Each end of travel on a laser cutter's two long axes needs a block that holds a hydraulic shock absorber: six a machine, 600 a year.

The absorber has an M24 x 1.5 body 100 mm long, with a lock nut, and lies along the travel. It stops the axis with about 7.8 kN. The block sits on a flat milled seat, steel on one axis and 16 mm thick aluminium on the other, both of which may be drilled and tapped. A moving table passes 36 mm above the seat. Limit switches set flush in its underside have to sense the block, and want metal 2 mm away. Across the travel there is 34 mm free on either side of the absorber's axis; along it, allow 55 mm.

The block must not creep after repeated hits. Oil mist and fine metal dust are present.

The switches fix the height: 34 mm of steel under a table at 36 mm leaves their 2 mm gap. The block is 50 x 62 x 34 mm, milled from S235 flat bar and zinc plated.

The M24 thread runs right through at half height, 17 mm above the seat, with 5 mm of steel above and below it. Its full 50 mm length grips the absorber.

Screws alone could let the block creep, so two 8 mm spring pins take the thrust, 3.9 kN each. Two M8 screws only hold it down. The blow tips the block with 7.8 kN x 17 mm = 133 N m about its rear edge. I put the screws on the plunger's side, 37 mm from that edge, so they share 3.6 kN. Pins and screws are 44 mm apart across the block, clear of the big thread. The screw heads are sunk, so nothing stands above the sensed face.

CAD program (build123d, mm):

```python
"""Stop block."""

from build123d import *

CLEAR = {3: 3.2, 4: 4.5, 5: 5.5, 6: 6.6, 8: 9, 10: 11, 12: 13, 20: 21}
COUNTERBORE = {4: (8.5, 7), 5: (9, 7), 6: (11, 7), 8: (14, 9)}
PIN = 8
ABSORBER_THREAD = 24
STOP_BLOCK, STOP_SCREWS, STOP_PINS = (50, 62, 34), [(-12, y) for y in (-22, 22)], [(12, y) for y in (-22, 22)]
UP = (0, 0, 1)
DOWN = (0, 0, -1)
AHEAD = (1, 0, 0)
STANDING = (Align.CENTER, Align.CENTER, Align.MIN)
CUT = Mode.SUBTRACT


def level(points, z):
    return [(x, y, z) for x, y in points]


def both(half):
    return -half, half


def pegs(points, d, way, length, mode=Mode.ADD):
    with Locations(*[Plane(p, z_dir=way).location for p in points]):
        Cylinder(d / 2, length, align=STANDING, mode=mode)


def holes(points, d, way, depth):
    pegs(points, d, way, depth, CUT)


def counterbores(points, size, way, depth):
    holes(points, CLEAR[size], way, depth)
    holes(points, COUNTERBORE[size][0], way, COUNTERBORE[size][1])


def slab(x, y, thickness, corner=3):
    with BuildSketch() as outline:
        with Locations((sum(x) / 2, sum(y) / 2)):
            RectangleRounded(x[1] - x[0], y[1] - y[0], corner)
    extrude(outline.sketch, thickness)


length, width, height = STOP_BLOCK
with BuildPart() as stop:
    slab(both(length / 2), both(width / 2), height, 2)
    counterbores(level(STOP_SCREWS, height), 8, DOWN, height)
    holes(level(STOP_PINS, 0), PIN, UP, height)
    holes([(-length / 2, 0, height / 2)], ABSORBER_THREAD, AHEAD, length)

result = stop.part
```
